A short shaft in a robot's wrist carries a bevel gear at one end and a strain wave generator at the other, and needs a bearing holder that can be built up on the bench and slid in as a unit. From the wrist's centre along the tool axis, the gear ends at 24 mm and the generator's hub starts at 43. The shaft has a 10 mm collar 9 mm long, from 29 to 38 mm, with an 8 × 16 × 5 bearing against each end. The wrist has a 30 mm bore that opens to 60 mm at a face 41 mm out. The drive's fixed gear ring sits in the 60 mm bore with its rear face at 44 mm, held by six M3 screws on a 54 mm circle. They stand in two opposite groups of three, 30° apart and centred square to the wrist's bend axis, because the bearings in the wrist's sides leave no room for screws there. The gear pushes sideways with about 90 N. Need: 2,000 a year.

The holder becomes a sleeve with a thin flange. The 30 mm sleeve, from 24 to 41 mm, centres the shaft in the wrist with 0.01 mm of play, because the wave generator has to run true to its gear ring. The flange fills the 3 mm between wrist and ring, so the ring's own six screws clamp it and no others are needed. It is 59.6 mm across, free in the 60 mm bore, so only the sleeve locates.

Each end has a 16 mm bearing seat. The shoulder left between them is 8.9 mm long, 0.1 mm less than the shaft's collar, so tightening the shaft can never jam the two bearings.

With 7 mm of wall round the bearings, 90 N is a light load for 6061. It is turned from bar, then drilled for the six screws, and left bare inside the greased wrist.

The part in CadQuery (millimetres):

```python
"""T cartridge."""

import math
import cadquery as cq

PILOT_PLAY = 0.01  # on every pilot that centres a strain wave set
CLEAR = {3: 3.4, 4: 4.5, 5: 5.5, 6: 6.6, 8: 9, 10: 11, 12: 13.5, 14: 15.5}
WAVE_D = 60
WAVE_W = 6.5
WAVE_PCD = 54
WAVE_SCREWS = 12
HUB_L = 8.5
SHAFT_BEARING = (8, 16, 5)
MITRE_BACK = 24
CARTRIDGE_D, CARTRIDGE_SEAT, CARTRIDGE_T = 30, 41, 3
T_SPLINE = CARTRIDGE_SEAT + CARTRIDGE_T + WAVE_W


def polar(r, angle, centre=(0, 0)):
    return centre[0] + r * math.cos(math.radians(angle)), centre[1] + r * math.sin(math.radians(angle))


def ring(pcd, count, start=0, centre=(0, 0)):
    return [polar(pcd / 2, start + 360 * k / count, centre) for k in range(count)]


SPLINE_SCREWS = ring(WAVE_PCD, WAVE_SCREWS)
T_SPLINE_SCREWS = [(u, v) for u, v in SPLINE_SCREWS if abs(v) > abs(u)]  # the other six would meet the side bearings

T_HUB = T_SPLINE - HUB_L + 1
top = CARTRIDGE_SEAT + CARTRIDGE_T
edge = 0.3

pilot_r = (CARTRIDGE_D - PILOT_PLAY) / 2
flange_r = (WAVE_D - 0.4) / 2
hub_r = 24 / 2
bore_r = 14 / 2

# A seat for a shaft bearing at each end of a bore, deep enough that the pair is never jammed.
seat_r, width = SHAFT_BEARING[1] / 2, SHAFT_BEARING[2] + 0.05
low, high = MITRE_BACK + width, T_HUB - width

# The profile of the turned piece as (radius, z), with lead-ins on its outer corners.
CARTRIDGE = [
    (pilot_r - edge, MITRE_BACK),
    (pilot_r, MITRE_BACK + edge),
    (pilot_r, CARTRIDGE_SEAT),
    (flange_r - edge, CARTRIDGE_SEAT),
    (flange_r, CARTRIDGE_SEAT + edge),
    (flange_r, top - edge),
    (flange_r - edge, top),
    (hub_r + edge, top),
    (hub_r, top - edge),
    (hub_r, T_HUB),
    (seat_r + edge, T_HUB),
    (seat_r, T_HUB - edge),
    (seat_r, high),
    (bore_r + edge, high),
    (bore_r, high - edge),
    (bore_r, low + edge),
    (bore_r + edge, low),
    (seat_r, low),
    (seat_r, MITRE_BACK + edge),
    (seat_r + edge, MITRE_BACK),
]

piece = cq.Workplane("XZ").polyline(CARTRIDGE).close().revolve(360, (0, 0), (0, 1))

screw_holes = (
    cq.Workplane("XY", origin=(0, 0, top))
    .pushPoints(T_SPLINE_SCREWS)
    .circle(CLEAR[3] / 2)
    .extrude(-(CARTRIDGE_T + 1))
)

result = piece.cut(screw_holes)
```
